Each motor of a six-rotor aircraft is plugged in at the mouth of its hollow arm, and something must hold the arm's half of that connector while the other half is pushed on. The mouth is a metal sleeve with a 24 mm bore and a 29 mm face. Measured inward from that face, a groove of 25 mm diameter runs from 9 to 11.5 mm, and the bore starts to narrow at 21.5 mm. The plug, an MT60, is 16 mm long. Its outline lies 4.2 mm round three pins on a 4 mm radius, with a flat 0.7 mm deep on one lobe, and its mouth may stand up to 3 mm proud of the sleeve. Three 3.5 mm leads are already soldered to its inner end. To change a motor, the holder should come out with a pull of about 50 N. Make 2,400 a year.

At 2,400 a year a small mould pays, and PA6 is tough enough for snap fingers. The shape is laid out for a plain two-part mould with 0.6° of draft and no slides.

A 29 mm flange, 1.5 mm thick, rests on the sleeve's face. Behind it a three-lobed shell takes the plug with 0.13 mm of play at the mouth, which the draft uses up toward the floor, and its flat lets the plug in one way only. A 1.5 mm floor stops the plug when the socket is pushed on. The leads are already soldered, so a slit, 3.9 mm wide and narrowing to 3.5, runs the whole length and they go in sideways, one after another.

Four fingers, 5 mm wide and 1.4 mm thick, stand from the flange. Their barbs are 0.45 mm proud of the bore and drop into the groove. Bending 0.45 mm over about 9 mm strains them by 1.5 × 1.4 × 0.45 / 9.25² = 1.1%. The barbs' sloped backs let the holder be pulled out again; the 50 N is to be tested. Windows through the flange let mould pins form the barbs.

The part in build123d (millimetres):

```python
"""Plug holder. Snaps into the arm's mouth and holds the motor's plug against a floor that takes the socket's push. The leads go in through its slit.
z = 0 is the flange's outer face, 1.5 outside the sleeve's face, and +z points into the arm"""

from build123d import *

TUBE_D = 30
SLEEVE_LIP = 1.5
MOUTH_BORE = 24
GROOVE_AT = 9
PHASE_D = 3.5
MT_PIN_R = 4
MT_LOBE = 4.2
MT_PLUG_L = 16
FINGER_ANGLES, FINGER_W, FINGER_T, BARB, HOLDER_DRAFT = (30, 150, 245, 295), 5, 1.4, 0.45, 0.6  # of the plug holder, which about 50 N should pull out again
UP = (Align.CENTER, Align.CENTER, Align.MIN)


def turned(profile):
    """A solid of revolution about z through (radius, z)."""
    with BuildPart() as part:
        with BuildSketch(Plane.XZ):
            Polygon(*profile, align=None)
        revolve(axis=Axis.Z)
    return part.part


def three_lobes(radius):
    """MT60: an outline at that distance round the three pins; a flat on one lobe lets it plug one way only."""
    with BuildSketch() as outline:
        RegularPolygon(MT_PIN_R, 3, rotation=90)
        offset(amount=radius)
        with Locations((0, MT_PIN_R + radius - 0.7)):
            Rectangle(4 * radius, radius, align=(Align.CENTER, Align.MIN), mode=Mode.SUBTRACT)
    return outline.sketch


def at_fingers(ring):
    """What stands of a turned ring at the plug holder's four fingers, with draft on its sides."""
    with BuildPart() as fingers:
        with BuildSketch():
            for angle in FINGER_ANGLES:
                with PolarLocations(MOUTH_BORE / 2, 1, start_angle=angle):
                    Rectangle(6, FINGER_W)
        extrude(amount=MT_PLUG_L, taper=HOLDER_DRAFT)
        add(ring, mode=Mode.INTERSECT)
    return fingers.part


def holder_cores():
    """The rooms that open toward the flange: the plug's pocket, the leads' window and slit, and a window under each barb."""
    pocket, window, side, catch = three_lobes(MT_LOBE + 0.13), three_lobes(MT_LOBE - 1.3), MOUTH_BORE / 2 - 0.05, SLEEVE_LIP + GROOVE_AT
    under_barbs = at_fingers(turned([(side - 0.1, 0), (side + 1.2, 0), (side + 1, catch + 0.5), (side, catch)]))
    with BuildPart() as cores:
        extrude(pocket, amount=MT_PLUG_L, taper=HOLDER_DRAFT)
        extrude(window, amount=MT_PLUG_L + SLEEVE_LIP)
        with BuildSketch():
            Rectangle(PHASE_D + 0.4, TUBE_D / 2 + 1, align=(Align.CENTER, Align.MAX))
        extrude(amount=MT_PLUG_L + SLEEVE_LIP, taper=HOLDER_DRAFT)
        add(under_barbs)
    return cores.part


side, tip, catch = MOUTH_BORE / 2 - 0.05, MOUTH_BORE / 2 + BARB, SLEEVE_LIP + GROOVE_AT
back = side - 0.1 - FINGER_T
fingers = at_fingers(turned([(back - 0.5, SLEEVE_LIP), (tip, SLEEVE_LIP), (tip, catch + 1), (side - 0.1, catch + 2.3), (back + 0.3, catch + 2.3), (back, SLEEVE_LIP + 0.5)]))
shell, cores = three_lobes(MT_LOBE + 1.6), holder_cores()
with BuildPart() as holder:
    Cylinder(TUBE_D / 2 - 0.5, SLEEVE_LIP, align=UP)
    extrude(shell, amount=MT_PLUG_L + SLEEVE_LIP, taper=HOLDER_DRAFT)
    add(fingers)
    add(cores, mode=Mode.SUBTRACT)

result = holder.part
```
